Two ribs like this run lengthwise through a hollow aluminium vibration table, one on each side of a heavier middle rib.

- Datum: the table's middle. End walls stand 1,480 mm apart, the two skins 139 mm apart.
- Nine cross ribs, 5 mm thick, pass at a pitch of 150 mm and come in from above.
- At every crossing a threaded insert sits in the top skin. Its tap runs out 10 mm below, 20 mm across.
- The bottom skin, 8 mm thick, goes on last and can be welded only from outside. It may have slots, but not 625 to 735 mm from the middle, where air springs press.
- Shear of up to 5.3 kN.
- No dry contact that could buzz; low mass.
- Twenty a year.

The rib must join a skin that closes the box, so it reaches through it. Eight tabs, 70 mm long, pass the bottom skin and stand 6 mm proud for a fillet weld all round. The end cells have none, because of the air springs. Beside each tab, 5 mm shoulders meet the skin; elsewhere the rib stops 2 mm short, so no long edge lies dry against it.

Half-depth slots from the top, 5.2 mm wide, take the cross ribs and hold the crate in place for welding. Notches of 24 x 12 mm at each crossing clear tap and screw.

Ten holes of 96 mm take about 1 kg out of a 2.7 kg plate. At a hole, 41 mm of height remain: 5,300 / (41 x 5) = 26 MPa in shear. The rib is 5 mm aluminium 6061, and laser cutting gives slots, tabs and holes in one pass.

The model, in CadQuery:

```python
"""Long rib."""

import cadquery as cq

TABLE_L = 1500
TABLE_Z = 675
TABLE_TOP = 840
MAT_T = 3
TOP_T = 15
BOTTOM_T = 8
WALL_T = 10
RIB_T = 5
CORE_Z = TABLE_Z + BOTTOM_T
SKIN_Z = TABLE_TOP - MAT_T - TOP_T
CORE_H = SKIN_Z - CORE_Z
RIB_HOLE = 96
GRID = 150
GRID_X = 9
INSERT_ROOM = (24, 12)
RIB_PLAY = 0.2
RIB_GAP = 2
TAB_L = 70
TAB_PROUD = 6
TAB_SHOULDER = 5


def row(pitch, count):
    return [(k - (count - 1) / 2) * pitch for k in range(count)]


RIBS_X = row(GRID, GRID_X)
CELLS_X = row(GRID, GRID_X + 1)
TABS_X = CELLS_X[1:-1]
length = TABLE_L - 2 * WALL_T
t = RIB_T

tab_h = RIB_GAP + BOTTOM_T + TAB_PROUD
rib_bottom = RIB_GAP - CORE_H / 2

result = (
    cq.Workplane("XY")
    .moveTo(0, RIB_GAP / 2)
    .rect(length, CORE_H - RIB_GAP)
    .extrude(t)
    # shoulders and tabs
    .pushPoints([(x, rib_bottom - RIB_GAP / 2) for x in TABS_X])
    .rect(TAB_L + 2 * TAB_SHOULDER, RIB_GAP)
    .extrude(t)
    .pushPoints([(x, rib_bottom - tab_h / 2) for x in TABS_X])
    .rect(TAB_L, tab_h)
    .extrude(t)
    # round holes
    .pushPoints([(x, 0) for x in CELLS_X])
    .circle(RIB_HOLE / 2)
    .cutThruAll()
    # slots for the crossing ribs
    .pushPoints([(x, CORE_H / 2) for x in RIBS_X])
    .rect(RIB_T + RIB_PLAY, CORE_H + 1)
    .cutThruAll()
    # room for the inserts
    .pushPoints([(x, CORE_H / 2 - INSERT_ROOM[1] / 2) for x in RIBS_X])
    .rect(*INSERT_ROOM)
    .cutThruAll()
)
```
